Two screwed fittings on a sprayer's tank have parallel threads, which don't seal by themselves. One common part should make both tight.

- Suction elbow: G1/4 thread, 13.16 mm outside, with a flat shoulder of 17 mm. It screws into a flat plastic face about 39 mm across.
- Breather valve: M12 × 1.5 thread, with a flat shoulder of 26 mm. It screws into a plastic boss 22 mm across.
- Neither joint has a groove.
- The suction side sees only the head of the liquid and the pumps' pull; a leak there lets in air.
- Pesticides with solvents, for whole seasons.
- The fittings are tightened by hand tools into plastic, so light tightening must be enough.
- 600 a year.

With flat faces and no groove, a flat ring under the shoulder is enough. I choose FKM because it stands up to solvents in pesticides, and die cutting because the part is a plain washer from sheet.

The bore is 13.2 mm, so it just slips over the G1/4 thread. Over the M12 thread it has 0.6 mm of play all round, which does no harm, since the seal is made on the flat.

The outside is 18 mm. Under the elbow's 17 mm shoulder that gives a sealing band 1.9 mm wide. On the breather's 22 mm boss the whole ring is supported, with a band of 2.4 mm.

It is 1.5 mm thick and meant to be pressed to 1.2 mm, a squeeze of 20%. The bands are narrow, so this takes little force and spares the plastic threads. One size for both places also means one spare to carry.

The part in FreeCAD (millimetres):

```python
"""Thread seal."""

import FreeCAD as App
import Part
from FreeCAD import Vector

THREAD_SEAL = (18, 13.2, 1.5)  # diameter, bore, thickness


def ring(outside, bore, thick):
    washer = Part.makeCylinder(outside / 2, thick)
    return washer.cut(Part.makeCylinder(bore / 2, thick))


result = ring(*THREAD_SEAL)
Part.show(result)
```
